Under a charger's power board, where solder joints carry up to 390 V, the earthed floor of the metal case needs a flame-retardant barrier against a fallen strand or a sagging lead. Taking the floor's middle as datum, the flat area reaches x ±148.5 and y ±86.5 mm and the board covers x −114 to 146, y ±85, with its underside 8.5 mm above the floor. Standoffs of 4.2 mm diameter rise at (−108, ±79), (−48, −79), (−9, 79), (140, ±79), (−88, 15), (6, 25) and (140, 25), and clinch nuts 7.9 mm across stand 2 mm high at (106, ±45); the yearly need is 1,500.

The barrier has to cover the whole board and still lie flat, so I make it 262 × 172 mm, 1 mm beyond the board on every side. Its long edges stop 0.5 mm short of the floor's bends; a larger sheet would ride up the radius and lift.

It is 0.5 mm polycarbonate film of a V0 grade with adhesive on one face, cut with a steel-rule die. That takes little of the 8.5 mm under the board and needs no fasteners.

Nine 5 mm holes pass the standoffs with 0.4 mm all round. Two 10 mm holes clear the clinch nuts by about 1 mm, so the film is not held up by them. The narrowest web, between a corner hole and the edge, is 4.5 mm, which a die cuts cleanly. The corners are rounded to 2 mm.

CAD program (CadQuery, mm):

```python
"""Insulator."""

import cadquery as cq

CASE_NUTS = [(x, y) for x in (-130, 106) for y in (-45, 45)]
STANDOFF_H = 10
FILM_T = 0.5
BOARD_L, BOARD_W = 260, 170
BOARD_AT = cq.Vector(-114, -BOARD_W / 2, STANDOFF_H)  # in the case
BOARD_HOLES = [(6, 6), (66, 6), (254, 6), (26, 100), (120, 110), (254, 110), (6, 164), (105, 164), (254, 164)]
STANDOFFS = [(BOARD_AT.x + x, BOARD_AT.y + y) for x, y in BOARD_HOLES]

result = (
    cq.Workplane("XY")
    .center(BOARD_AT.x + BOARD_L / 2, 0)
    .rect(BOARD_L + 2, BOARD_W + 2)
    .extrude(FILM_T)
    .edges("|Z")
    .fillet(2)
    .faces(">Z")
    .workplane(origin=(0, 0, FILM_T))
    .pushPoints(STANDOFFS)
    .hole(5)
    .pushPoints([(x, y) for x, y in CASE_NUTS if x > BOARD_AT.x])
    .hole(10)
)
```
